The gripper post of our robot stands 76 mm to one side of the tool axis, while the suction cups belong near that axis. We need the piece at the post's end that bridges the offset.

With the tool axis as zero, the post is a 56 mm square tube centred at (76, 0). Its end has four M6 threads on a 58 mm circle, at 45° to the sides. The cup plate, 6 mm thick, lies on your part's outer face and ends at x 26. It has 6.6 mm holes at (−4, ±26) and (16, ±26), and its screws come from outside. An ejector behind the cup plate takes up everything beyond x −24.

The cups pull with 170 N in all, centred at x −25. Expect knocks and splashes. Make it light; 1,500 a year.

A flat bar of plate bridges the offset, so this is a 12 mm 6061-T6 blank, laser-cut, drilled, tapped and painted. It measures 138 × 84 mm and runs from x −16 to 122. That covers the whole post and all four cup-plate screws, and stops 8 mm short of the ejector.

The cups' pull acts 80 mm from the post's nearer screws, whose holes leave 71 mm of width: 170 × 80 / (71 × 12² / 6) = 8 MPa. The thickness is there for the threads and for knocks. It gives the cup plate's M6 screws up to two diameters of thread in soft metal.

The screws into the post pass through plain holes from the outer face. Their heads lie beyond the cup plate's edge, so the post can be undone with the cups still mounted. The corners are rounded to 10 mm.

CAD program (build123d, mm):

```python
"""Foot plate."""

import math
from typing import NamedTuple
from build123d import *

TOP = Plane.XY
SIDE = Plane.XZ
LEAD = 0.5  # lead-in chamfers
PLUG_THREAD = 14  # at the mouth of a grease passage
PITCH = {3: 0.5, 4: 0.7, 5: 0.8, 6: 1.0, 8: 1.25, 10: 1.5, 12: 1.75, 16: 2.0}
CLEAR = {3: 3.4, 4: 4.5, 5: 5.5, 6: 6.6, 8: 9, 10: 11, 12: 13.5, 16: 18}
COUNTERBORE = {4: 8, 5: 10, 6: 11, 8: 15, 10: 18, 12: 20, 16: 26}


class Holes(NamedTuple):
    """Like holes that start at a level of a plane and run with (+1) or against (-1) its normal."""
    on: Plane
    level: float
    way: int
    points: list
    d: float
    depth: float
    kind: str = "plain"  # plain, tap, ream, jig (reamed to the cone of a twist drill), passage (drilled, its mouth tapped), sunk, bore (flat floor) or seat (flat floor, H7, lead-in)
    recess: tuple = ()  # diameter and height of a counterbore above the level
    pitch: float = 0
    run_out: float = 2  # pitches that the drill goes past the thread


class Facing(NamedTuple):
    """A machined flat: all that stands within `height` before the level goes, inside `corners` if they are given."""
    on: Plane
    level: float
    way: int
    corners: list = ()
    height: float = 8


def polar(radius, angle, about=(0, 0)):
    return about[0] + radius * math.cos(math.radians(angle)), about[1] + radius * math.sin(math.radians(angle))


def circle(diameter, count, start=0, about=(0, 0)):
    return [polar(diameter / 2, start + 360 * k / count, about) for k in range(count)]


def grid(us, vs):
    return [(u, v) for k, u in enumerate(us) for v in vs[::-1 if k % 2 else 1]]


def rect(u0, u1, v0, v1, r=0):
    return [(u0, v0, r), (u1, v0, r), (u1, v1, r), (u0, v1, r)]


def oblong(width, height, r=0, about=(0, 0)):
    return rect(about[0] - width / 2, about[0] + width / 2, about[1] - height / 2, about[1] + height / 2, r)


def square(size, r=0, about=(0, 0)):
    return oblong(size, size, r, about)


def tapped(on, level, way, points, size, depth, pitch=0, recess=(), **more):
    return Holes(on, level, way, points, size, depth, "tap", recess, pitch or PITCH[size], **more)


def cleared(on, level, way, points, size, depth, recess=0):
    return Holes(on, level, way, points, CLEAR[size], depth, "plain", (COUNTERBORE[size], recess) if recess else ())


PLATE = 12
POST_AT = (76, 0)
FOOT_PLATE = rect(-16, 122, -42, 42, 10)
CUP_PLATE_SHEET = 6
CUP_PLATE_SCREWS = cleared(TOP, CUP_PLATE_SHEET, -1, grid([-4, 16], [-26, 26]), 6, CUP_PLATE_SHEET)
FOOT_PLATE_HOLES = [cleared(TOP, PLATE, -1, circle(58, 4, 45, POST_AT), 6, PLATE), tapped(TOP, PLATE, -1, CUP_PLATE_SCREWS.points, 6, PLATE + 2)]


def outline(corners, on=TOP, level=0):
    """A closed wire through corners (u, v, radius)."""
    points, bends = [Vector(u, v, level) for u, v, _ in corners], []
    for k, (p, (_, _, r)) in enumerate(zip(points, corners)):
        a, b = (points[k - 1] - p).normalized(), (points[(k + 1) % len(points)] - p).normalized()
        half = math.acos(a.dot(b)) / 2
        bends.append((p + a * (r / math.tan(half)), p + (a + b).normalized() * (r / math.sin(half) - r), p + b * (r / math.tan(half))))
    edges = []
    for bend, following, corner in zip(bends, bends[1:] + bends[:1], corners):
        edges += [Edge.make_three_point_arc(*bend)] if corner[2] else []
        edges.append(Edge.make_line(bend[2], following[0]))
    return on * Wire(edges)


def prism(on, corners, start, end):
    return Solid.extrude(Face(outline(corners, on, start)), on.z_dir * (end - start))


def revolved(corners, on=TOP, at=(0, 0)):
    """A solid of revolution from corners (radius, level, corner radius)."""
    return on * (Pos(*at) * Solid.revolve(Face(outline([(*c, 0)[:3] for c in corners], SIDE)), 360, Axis.Z))


def mouths(holes):
    """The place of each hole's mouth, with z out of the hole."""
    return [holes.on.location * Pos(u, v, holes.level) * Rot(180 * (holes.way > 0), 0, 0) for u, v in holes.points]


def drilled_depth(holes):
    return holes.depth + {"tap": holes.run_out * holes.pitch, "ream": 1}.get(holes.kind, 0)


def hole_profile(holes):
    r, core = holes.d / 2, round(holes.d - holes.pitch, 1) / 2
    if holes.kind == "sunk":
        top = [(0, 0), (holes.recess[0] / 2, 0), (r, r - holes.recess[0] / 2)]
    elif holes.recess:
        top = [(0, holes.recess[1]), (holes.recess[0] / 2, holes.recess[1]), (holes.recess[0] / 2, 0), (r, 0)]
    else:
        top = [(0, 0), (r + LEAD, 0), (r, -LEAD)] if holes.kind == "seat" else [(0, 0), (r, 0)]
    if holes.kind == "jig":
        return top + [(r, -holes.depth), (0, -holes.depth - r * math.tan(math.radians(31)))]
    if holes.kind == "passage":
        return top + [(r, -PLUG_THREAD), (core, -PLUG_THREAD), (core, -holes.depth), (0, -holes.depth - core * math.tan(math.radians(31)))]
    if holes.kind in ("tap", "ream"):
        core, deep = core - 0.1 * (holes.kind == "ream"), drilled_depth(holes)
        return top + [(r, -holes.depth), (core, -holes.depth), (core, -deep), (0, -deep - core * math.tan(math.radians(20)))]
    return top + [(r, -holes.depth), (0, -holes.depth)]


def cut(*solids):
    for solid in solids:
        add(solid, mode=Mode.SUBTRACT)


def machine(*features):
    """Cuts flats and holes from the part being built."""
    flats = [prism(f.on, f.corners or square(2000), f.level, f.level - f.way * f.height) for f in features if isinstance(f, Facing)]
    holes = [place * revolved(hole_profile(f)) for f in features if isinstance(f, Holes) for place in mouths(f)]
    cut(*flats, *[holes] * bool(holes))


corners = FOOT_PLATE
thickness = PLATE
holes = FOOT_PLATE_HOLES

with BuildPart() as piece:
    extrude(Face(outline(corners)), thickness, dir=(0, 0, 1))
    machine(*holes)

result = piece.part
```
